This is the outer wall of a table appliance's heated base. It encloses mains wiring and must be earthed.

Datum: its underside, on the axis; front is 270°. Below, it sits on a cover rim from radius 59 to 61.5 mm. Three cover bosses, 15.4 mm across, rise through it at radius 47 mm, at 90°, 210° and 330°, and must stop it turning. Other cover pillars reach radius 54 mm. At 111.5 mm a ring closes the top: its spigot is 149.6 mm across, its overhang 151.4 mm. The ring presses down with about 150 N. An internal frame reaches radius 60 mm at 83 mm height.

Through the wall pass, at the front, 22 mm up, a control stem needing 11 mm and two 6.4 mm bosses 10 mm either side; at the front, 58 mm up, a lamp for an 8.2 mm hole; at 60°, 12 mm up, a cord grommet for a 10 mm hole. An M4 earth screw sits at radius 49 mm, 150°. Yearly need: 50,000.

The two end rings settle the shape: a cone, 63.4 mm in radius at the bottom and 75.5 mm at the top. It widens towards its mouth, so it can be deep drawn in stages. I use 0.5 mm 304, brushed. It conducts, so one screw earths the whole wall. The 150 N load gives only 150 / (2π × 69 × 0.5) = 0.7 MPa.

The bottom keeps a flat inner flange that rests on the inner edge of the cover's rim. Its 110 mm opening clears the pillars. Four tongues, 10 mm wide, reach in beside the three bosses and are cut to 15.8 mm round them, so the shell cannot turn. A fifth tongue carries the 4.5 mm earth hole.

All holes are pierced after drawing, so they keep their shape. The two boss holes are 6.8 mm, which leaves 0.2 mm all round.

The part in FreeCAD (millimetres):

```python
"""Shell."""

from math import atan, cos, degrees, radians, sin, tan

import FreeCAD as App
import Part
from FreeCAD import Vector

SHEET = 0.5
TRIM = 0.1
CLEAR_4 = 4.5
Z_SHELL = 16
Z_RING = 127.5
SHELL_R0, SHELL_R1, SHELL_H, SHELL_HOLE = 63.4, 75.5, Z_RING - Z_SHELL, 110
LEAN = degrees(atan((SHELL_R1 - SHELL_R0) / SHELL_H))
FOOT_CIRCLE = 47
FOOT_BOSS = 15.2
Z_KNOB = 38
Z_LAMP = 74
LAMP_HOLE = 8.2
PANEL_BOSS = 10
BOSS_D = 6.4
STEM_HOLE = 11
SHELL_EARTH_R = 49
SHELL_EARTH_ANGLE = 150
CORD_ANGLE = 60
Z_CORD = 28
GROMMET_HOLE = 10
FEET = [90, 210, 330]


def shell_radius(z):
    """The shell's outside radius at a height above its bottom."""
    return SHELL_R0 + z * tan(radians(LEAN))


def about_axis(part, angle):
    """The part turned about the shell's axis."""
    return part.rotated(Vector(0, 0, 0), Vector(0, 0, 1), angle)


def slot(x0, x1, r, height):
    """A slot along X, its ends centred at x0 and x1."""
    wire = Part.Wire([
        Part.LineSegment(Vector(x0, -r, 0), Vector(x1, -r, 0)).toShape(),
        Part.Arc(Vector(x1, -r, 0), Vector(x1 + r, 0, 0), Vector(x1, r, 0)).toShape(),
        Part.LineSegment(Vector(x1, r, 0), Vector(x0, r, 0)).toShape(),
        Part.Arc(Vector(x0, r, 0), Vector(x0 - r, 0, 0), Vector(x0, -r, 0)).toShape(),
    ])
    return Part.Face(wire).extrude(Vector(0, 0, height))


def shell_opening():
    """The hole in the shell's bottom, with a tongue for the earth screw, and four that key it to the cover's bosses"""
    opening = Part.makeCylinder(SHELL_HOLE / 2, SHEET)
    tongue = slot(SHELL_EARTH_R, SHELL_EARTH_R + 10, 6, SHEET)
    opening = opening.cut(about_axis(tongue, SHELL_EARTH_ANGLE))
    for k, side in ((0, -1), (0, 1), (1, 1), (2, -1)):
        key = Part.makeBox(20, 10, SHEET, Vector(FOOT_CIRCLE, side * 9 - 5, 0))
        key = key.makeFillet(2, [e for e in key.Edges if e.BoundBox.ZLength > SHEET / 2])
        opening = opening.cut(about_axis(key, FEET[k]))
    boss = Part.makeCylinder(FOOT_BOSS / 2 + 0.3, SHEET, Vector(FOOT_CIRCLE, 0, 0))
    return opening.multiFuse([about_axis(boss, angle) for angle in FEET]).removeSplitter()


def wall_hole(angle, z, d, x=0):
    """The cutter for a hole square to the shell's wall, x to the side of its angle."""
    height = z - Z_SHELL
    axis = Vector(cos(radians(LEAN)), 0, -sin(radians(LEAN)))
    start = Vector(shell_radius(height), x, height) - axis * 5
    return about_axis(Part.makeCylinder(d / 2, 10, start, axis), angle)


shell = Part.makeCone(SHELL_R0, shell_radius(SHELL_H - TRIM), SHELL_H - TRIM)
bottom_edge = min(shell.Edges, key=lambda e: e.CenterOfMass.z)
shell = shell.makeFillet(4, [bottom_edge])
top_face = max(shell.Faces, key=lambda f: f.CenterOfMass.z)
shell = shell.makeThickness([top_face], -SHEET, 1e-4)
shell = shell.cut(shell_opening())

shell = shell.cut(wall_hole(-90, Z_KNOB, STEM_HOLE))
for side in (-1, 1):
    shell = shell.cut(wall_hole(-90, Z_KNOB, BOSS_D + 0.4, side * PANEL_BOSS))
shell = shell.cut(wall_hole(-90, Z_LAMP, LAMP_HOLE))
shell = shell.cut(wall_hole(CORD_ANGLE, Z_CORD, GROMMET_HOLE))

earth_hole = Part.makeCylinder(CLEAR_4 / 2, 10, Vector(SHELL_EARTH_R, 0, -5))
shell = shell.cut(about_axis(earth_hole, SHELL_EARTH_ANGLE))

result = shell.removeSplitter()
Part.show(result)
```
